The base carries the live parts of a three-pole 160 A, 690 V fuse switch on a metal cabinet plate, held by two M6 screws 68.5 and 93.5 mm above its foot. Poles are 34 mm apart; measured up or down from a line 81 mm above the foot, six spring clips start at 32 mm (undersides 17 mm off the plate), and their 18 mm wide terminal bars (undersides at 19 mm) have ST3.5 screws at 47.8 mm and M8 bolts with 13 mm nuts at 57.5 mm, whose tips reach 6.8 and 5 mm off the plate. A cover hooks on by cheeks 47.6 to 50.7 mm either side of centre, turns 105 degrees about an axis 10 mm up and 36 mm out, and may lift off only when open; shut, it is held by a tab on each side with a 2.6 mm hole 124.5 mm up and 30 mm out, and a slot on its left, 146 to 156 mm up, lets a sealing arm through. Two snap-on hoods close the ends. Each clip pulls 125 N, each bolt takes 12 N m, and warm air must rise through; 50,000 are needed yearly.

Live screws over an earthed plate call for an insulating, flame-retardant body that stays stiff when warm: glass-filled PA6, injection moulded, with a slide for each side wall.

A 2 mm deck, 8.5 to 10.5 mm off the plate, carries the seats. Ribs 1.6 to 2 mm thick under it lead the clips' pull to the M6 bosses. Every live screw ends in a blind well with about 2 mm of plastic below it. Hexagon pockets hold the nuts, and cheeks 18.2 mm apart keep the terminals from turning under 12 N m.

The pivots are 6 mm round with flats 4.2 mm apart, so a keyed cheek can leave at one angle only. Stops near the rim end the 105 degree swing. Walls between the terminals separate the poles and carry noses for the hoods. Slots in the side walls and grilles at both ends let air through.

The part in CadQuery (millimetres):

```python
"""Base, lying on its back: x across the poles, y up from the foot, z out from the cabinet plate."""

from math import asin, atan2, cos, degrees, radians, tan
import cadquery as cq

HALF, LENGTH, RIM = 53, 156, 46
WALL, THIN, DRAFT, PLAY = 2, 1.4, 0.5, 0.2
INSIDE = 51.2  # side walls, at the rim
PITCH, MIDDLE = 34, 81
POLES = (-PITCH, 0, PITCH)
PIVOT_Y = 10
PIVOT_Z = 36
PIVOT_D = 6
PIVOT_FLATS = 4.2
OPEN = 105
TOE_ANGLE = -94
LIFT_Y = 42
LIFT_Z = 26
LIFT_FROM = degrees(atan2(PIVOT_Z - LIFT_Z, PIVOT_Y - LIFT_Y))
PIVOT_PARTING = tan(radians(LIFT_FROM - 90) - asin(PIVOT_FLATS / PIVOT_D))  # slope of the mould's parting, from corner to corner of the flats
DECK, SEAT = 10.5, 17  # the hoods stand on the deck, the contacts on the seats
DECK_END, RIB, RIB_Y = 3.2, 1.6, 99
SIDE_WALL = [(0, 0), (0.4, RIM, 2), (LENGTH - 0.4, RIM), (LENGTH, 0)]
RECESS_X, RECESS_Y, RECESS_Z = 49.3, 119, 17
RECESS_WALL = [(RECESS_Y - 1.8, DECK - WALL), (RECESS_Y - THIN, RIM), (137, RIM), (137.2, RIM - 1.5), (145.2, RIM - 1.5), (145.4, RIM),
               (LENGTH - 0.4, RIM), (LENGTH - 0.1, DECK - WALL)]
FIXING_D, FIXING_PITCH, FIXING_WELL = 7, 25, 13.5  # IEC 60269-2 NH00 base, two M6
FLUTE_Z, FLUTE_PITCH, FLUTE_W = 38.5, 5.7, 2.8
FLUTES, FLUTE_Y, VENTS, VENT_Y = 6, (28, 104.5), 5, (61, 99)
LATCH_WINDOWS = [(138.5, 144.5, 12, 15), (117.5, 126, 12, 15), (36.5, 45.5, 16, 19), (1.5, 6.5, 33.5, 36.5)]
RECESS_WINDOW = (137, 139.5, 33, 35)
RECESS_PANEL = (129.5, 140.5, 22.5, RIM)
LEDGE_WINDOWS = [(138, 144), (146.5, 153.5)]
HOOK_SLOT = [(14.2, 35.5), (12.8, 29.5), (7.8, 27.5)]
SEAL_HOLE, SEAL_EYE, EYE_D = (146, 4), (149.5, 78.5), 2.6
SEAL_ARM = [(146.5, 45), (147, 81.5, 2.3), (151.8, 81.5, 2.3), (153.5, 71, 20), (154, 45)]
DETENT = (124.5, 30)
CHEEK_WELL = [(-3, -1), *[(y, PIVOT_Z + (y - PIVOT_Y) * PIVOT_PARTING) for y in (-1, 13.5)], (36.5, 12), (37.3, -1)]
STOP_Y, STOP_TOP = (42.8, 48), RIM - PLAY
NOSE_Z = 15  # the hoods' end walls snap over noses on the pole walls
CLIPS_APART = 64  # IEC 60269-2 NH00 base: 56.5 or more clear, jaws 5 open for a 6 x 15 blade; they stand back from an IEC 60529 finger
COPPER_T = 2
JAW_FOOT = 7
PAD_W = 18
PAD_T = 4
PAD_TO = 34.5
PAD_Z = SEAT + COPPER_T
SCREW_Y = 15.8
SCREW_D = 3.5
SCREW_L = 16
SCREW_PILOT = 2.8
BOLT_Y = 25.5
BOLT_D = 8
NUT_AF = 13
NUT_T = 6.8
NUT_WALL = 2
HOOD_HALF, HOOD_TOP, HOOD_WALL, FLOOR_T = 47.3, 45, 1.6, 1.5
FLOOR_HALF = 50.3
UPPER_BOX, LOWER_BOX = 39.5, 44.5
BARRIER_X, BARRIER_ROOT = 17.7, 1.92
TONGUE_Y = 10
TONGUE_W = 8
KNOCKOUT_Z = (PAD_Z + PAD_T, 40)
VENT_PITCH = 3
CHEEK_X = (47.6, 50.7)


def outline(corners):
    """Sketches a polygon; a third number rounds its corner."""
    points = [c[:2] for c in corners]
    shape = cq.Sketch().polygon([*points, points[0]])
    for corner in corners:
        if len(corner) == 3:
            shape = shape.vertices(cq.selectors.NearestToPointSelector((*corner[:2], 0))).fillet(corner[2]).reset()
    return shape


def span(u0, u1, v0, v1):
    return [(u0, v0), (u1, v0), (u1, v1), (u0, v1)]


def side(x):
    return cq.Workplane("YZ", origin=(x, 0, 0))


def wall(profile, x0, x1, z, left=DRAFT, right=DRAFT):
    """A profile from x0 to x1 at height z, whose flanks lean in toward +z by their draft."""
    low, high = min(c[1] for c in profile) - 1, max(c[1] for c in profile) + 1
    flanks = [(x0 + (v - z) * tan(radians(left)), v) for v in (low, high)]
    flanks += [(x1 - (v - z) * tan(radians(right)), v) for v in (high, low)]
    between = cq.Workplane("XZ").polyline(flanks).close().extrude(2 * LENGTH, both=True)
    return side(x0 - 10).placeSketch(outline(profile)).extrude(x1 - x0 + 20).intersect(between)


def block(x0, x1, y0, y1, z0, z1, draft=DRAFT):
    """A rib or pocket that narrows from z0 to z1."""
    less, lean = abs(z1 - z0) * tan(radians(draft)), draft if z1 > z0 else -draft
    return wall([(y0, z0), (y1, z0), (y1 - less, z1), (y0 + less, z1)], x0, x1, z0, lean, lean)


def placed(part, locations):
    """Copies of a part at several locations."""
    return cq.Workplane(obj=cq.Compound.makeCompound([s.moved(loc) for loc in locations for s in part.solids().vals()]))


def pins(places, d, z0, z1, draft=DRAFT):
    """Round bosses or holes that narrow from z0 to z1."""
    height = abs(z1 - z0)
    pin = cq.Solid.makeCone(d / 2, d / 2 - height * tan(radians(draft)), height, cq.Vector(0, 0, 0), cq.Vector(0, 0, 1 if z1 > z0 else -1))
    return placed(cq.Workplane(obj=pin), [cq.Location((x, y, z0)) for x, y in places])


STOP_FACE = [(y, PIVOT_Z + (y - PIVOT_Y) * tan(radians(TOE_ANGLE + OPEN))) for y in STOP_Y]


def both_ends(y):
    """The two places on the base of a point y along a contact."""
    return MIDDLE - CLIPS_APART / 2 - y, MIDDLE + CLIPS_APART / 2 + y


def base_recess():
    """The step in the side wall that takes the cover's tab."""
    return side(HALF).placeSketch(outline(span(RECESS_Y, LENGTH + 30, RECESS_Z, 120))).extrude(RECESS_X - HALF, taper=1)


def hook_slot(x, width):
    """Draws the curved slot, round at both ends."""
    arc = cq.Edge.makeThreePointArc(*[cq.Vector(*p) for p in HOOK_SLOT])

    def beside(t, along, across):
        tangent = arc.tangentAt(t)
        offset = tangent * (along * width / 2) + tangent.cross(cq.Vector(0, 0, 1)) * (across * width / 2)
        return (arc.positionAt(t) + offset).toTuple()[:2]

    return (
        side(x)
        .moveTo(*beside(0, 0, 1))
        .threePointArc(beside(0.5, 0, 1), beside(1, 0, 1))
        .threePointArc(beside(1, 1, 0), beside(1, 0, -1))
        .threePointArc(beside(0.5, 0, -1), beside(0, 0, -1))
        .threePointArc(beside(0, -1, 0), beside(0, 0, 1))
        .close()
    )


def base_windows():
    """All that pierces a side wall."""
    x, depth = HALF + 0.5, -2.7
    vents = [(sum(VENT_Y) / 2, FLUTE_Z - i * FLUTE_PITCH) for i in range(VENTS)]
    return (
        side(x).pushPoints(vents).slot2D(VENT_Y[1] - VENT_Y[0], FLUTE_W).extrude(depth)
        .union(side(x).placeSketch(*[outline(span(*window)) for window in LATCH_WINDOWS]).extrude(depth))
        .union(hook_slot(x, 2.4).extrude(depth))
        .union(side(x).pushPoints([SEAL_HOLE]).circle(2.5).extrude(depth))
        .union(side(RECESS_X + 0.5).placeSketch(outline(span(*RECESS_WINDOW))).extrude(-2.3))
    )


def base_hollow():
    """What is cored out of the right half from behind."""
    hollow = wall([(-2, -1), (LENGTH + 2, -1), (LENGTH + 1, DECK - WALL), (-1, DECK - WALL)], -1, INSIDE, 0)
    hollow = hollow.union(wall([(RECESS_Y, 0), (RECESS_Y + PLAY, RECESS_Z - 1.6), (LENGTH + 1, RECESS_Z - 1.6), (LENGTH + 2, 0)],
                               RECESS_X - PLAY, INSIDE, 0))
    for y0, y1 in LEDGE_WINDOWS:
        hollow = hollow.union(block(RECESS_X + PLAY, INSIDE - PLAY, y0, y1, DECK, RECESS_Z + 0.1))
    for well in (CHEEK_WELL, [(STOP_Y[0] - 1.6, -1), *STOP_FACE, (STOP_Y[1] + 1.6, -1)]):
        hollow = hollow.union(wall(well, CHEEK_X[0] + 0.4, INSIDE + 0.1, RIM, left=3))
    return hollow


SCREW_WELLS = [(x, y) for x in POLES for y in both_ends(SCREW_Y)]
BOLT_WELLS = [(x, y) for x in POLES for y in both_ends(BOLT_Y)]
FIXINGS = [(0, MIDDLE + way * FIXING_PITCH / 2) for way in (-1, 1)]


def base_wells():
    """Blind wells keep the live screws from the mounting plate."""
    return (
        pins(SCREW_WELLS, SCREW_PILOT, PAD_Z, PAD_Z + PAD_T - SCREW_L - 1.5)
        .union(pins(BOLT_WELLS, BOLT_D + 1, PAD_Z, WALL))
        .union(pins(FIXINGS, FIXING_WELL, DECK, 2.8))
    )


def terminal_seat():
    """A pocket for the nut, a boss for the screw, cheeks that take the bolt's torque from the terminal, and a rib under the jaws."""
    cheek, pocket = PAD_W / 2 + PLAY / 2, NUT_AF / 2 + PLAY / 2

    def hexagon(flat, draft):
        height = PAD_Z - DECK
        top_flat = flat - height * tan(radians(draft))
        return (
            cq.Workplane("XY", origin=(0, BOLT_Y, DECK))
            .polygon(6, 2 * flat / cos(radians(30)))
            .workplane(offset=height)
            .polygon(6, 2 * top_flat / cos(radians(30)))
            .loft(ruled=True)
        )

    seat = hexagon(pocket + NUT_WALL, DRAFT)
    for way in (-1, 1):
        x = way * (cheek + WALL / 2 - PLAY / 4)
        seat = seat.union(block(x - WALL / 2, x + WALL / 2, SCREW_Y - 1, PAD_TO - 0.4, DECK, PAD_Z + PAD_T - 1.5))
    return (
        seat
        .union(block(-cheek - 1, cheek + 1, SCREW_Y - 1, SCREW_Y - 1 + THIN, DECK, PAD_Z))
        .union(pins([(0, SCREW_Y)], 8.4, DECK, PAD_Z))
        .cut(hexagon(pocket, -DRAFT))
        .union(block(-cheek, cheek, BOLT_Y - THIN / 2, BOLT_Y + THIN / 2, DECK, PAD_Z - NUT_T - 0.3))
        .union(block(-JAW_FOOT, JAW_FOOT, -PLAY, THIN - PLAY, DECK, SEAT))
    )


def end_grille():
    """Vents the end of a pole behind its cable; the hood's notch comes down round it."""
    deep, top = DECK_END + 0.3, KNOCKOUT_Z[0] - 0.4
    bar = wall([(0, 0), (deep - 0.5, 0), (deep, DECK - WALL), (deep, DECK), (HOOD_WALL + PLAY, top), (PLAY, top)], -0.95, 0.95, 0)
    sill = outline([(0, 0), (HOOD_WALL, 0), (HOOD_WALL, WALL), (PLAY * WALL / top, WALL)])
    return (
        side(0).placeSketch(sill).extrude(3 * VENT_PITCH, both=True)
        .union(placed(bar, [cq.Location((i * VENT_PITCH, 0, 0)) for i in range(-3, 4)]))
    )


BASE_ENDS = [cq.Location((0, 0, 0)), cq.Location((0, LENGTH, 0), (0, 0, 1), 180)]
SEATS = [cq.Location((0, MIDDLE, 0), (0, 0, 1), turn) * cq.Location((x, CLIPS_APART / 2, 0)) for turn in (0, 180) for x in POLES]

flutes = [(sum(FLUTE_Y) / 2, FLUTE_Z - i * FLUTE_PITCH) for i in range(FLUTES)]
base = (
    wall(SIDE_WALL, INSIDE, HALF, RIM, right=0)
    .union(wall(span(DECK_END + 0.3, LENGTH - DECK_END - 0.3, DECK - WALL, DECK), 0, INSIDE, 0, 0, 0))
    .union(wall(RECESS_WALL, HOOD_HALF + PLAY, HALF, DECK, right=0))
    .cut(base_recess())
    .cut(base_hollow())
    .cut(side(HALF).pushPoints(flutes).slot2D(FLUTE_Y[1] - FLUTE_Y[0], FLUTE_W).extrude(-0.3))
    .cut(side(RECESS_X).placeSketch(outline(span(*RECESS_PANEL))).extrude(-PLAY))
    .cut(base_windows())
)

# Detent for the cover's tab
base = base.union(cq.Workplane(obj=cq.Solid.makeCone(2.8, 0.8, 2.5, cq.Vector(RECESS_X, *DETENT), cq.Vector(1, 0, 0))))

# Flatted pivot, and the stop for the cheek's toe
pivot_plane = cq.Plane(origin=(INSIDE + 0.4, PIVOT_Y, PIVOT_Z), xDir=(0, PIVOT_Y - LIFT_Y, PIVOT_Z - LIFT_Z), normal=(1, 0, 0))
pivot = (
    cq.Workplane(pivot_plane).circle(PIVOT_D / 2).extrude(-3.6)
    .intersect(cq.Workplane(pivot_plane).rect(PIVOT_FLATS, PIVOT_D + 1).extrude(-3.6))
)
stop = outline([*STOP_FACE, (STOP_Y[1] - PLAY, STOP_TOP, 1), (STOP_Y[0] + PLAY, STOP_TOP, 1)])
base = base.union(pivot).union(side(INSIDE + 0.4).placeSketch(stop).extrude(-3.6))

# Kerb that centres the hoods' floors
base = base.union(block(FLOOR_HALF + PLAY / 2, INSIDE, MIDDLE - TONGUE_Y, MIDDLE + TONGUE_Y, DECK, DECK + FLOOR_T))

# Walls between the terminals, and slots for the hoods' tongues
for way, end, box in ((-1, 0, LOWER_BOX), (1, LENGTH, UPPER_BOX)):
    near, far, top = MIDDLE + way * (box + THIN + PLAY), end - way * DECK_END, HOOD_TOP - HOOD_WALL - 0.4
    base = base.union(wall([(near, DECK), (near + way * 0.4, top), (far + way * 0.8, top), (far + way * 1.2, NOSE_Z + 2.6),
                            (far + way * 2.35, NOSE_Z + 0.4), (far + way * 2.35, NOSE_Z), (far, NOSE_Z), (far - way * 0.3, DECK)],
                           PITCH / 2 - 1.2, PITCH / 2 + 1.2, DECK))
    base = base.cut(
        cq.Workplane("XY", origin=(BARRIER_X - 0.4, MIDDLE + way * TONGUE_Y, DECK))
        .box(BARRIER_ROOT + 1.2, TONGUE_W + 2 * PLAY, 3 * WALL)
    )

base = (
    base.mirror("YZ", union=True)
    .union(placed(terminal_seat(), SEATS))
    .union(placed(end_grille(), [end * cq.Location((x, 0, 0)) for end in BASE_ENDS for x in POLES]))
    .union(pins(SCREW_WELLS, 2 * SCREW_D + 1, DECK - WALL, 3.5))
    .union(pins(BOLT_WELLS, BOLT_D + 1 + 2 * RIB, DECK - WALL, 0))
    .union(pins(FIXINGS, FIXING_WELL + 2 * WALL, DECK - WALL, 0))
)

# Ribs lead the pull on the contacts to the fixing screws
for y, reach in zip((MIDDLE, RIB_Y, *both_ends(SCREW_Y)), (INSIDE + 0.5, INSIDE + 0.5, PITCH, RECESS_X - 0.5)):
    base = base.union(block(-reach, reach, y - RIB / 2, y + RIB / 2, DECK - WALL, 0))
for x in POLES:
    half = (RIB if x else WALL) / 2
    base = base.union(block(x - half, x + half, *both_ends(BOLT_Y), DECK - WALL, 0))
base = (
    base.union(pins([(0, MIDDLE)], 4, DECK - WALL, 0))
    .cut(base_wells())
    .cut(cq.Workplane("XY").pushPoints(FIXINGS).circle(FIXING_D / 2).extrude(RIM))
)

# Sealing arm
base = (
    base.union(wall(SEAL_ARM, -RECESS_X, -HOOD_HALF - PLAY, DECK, left=0))
    .cut(side(-RECESS_X).pushPoints([SEAL_EYE]).circle(EYE_D / 2).extrude(WALL, both=True))
)

result = base
```
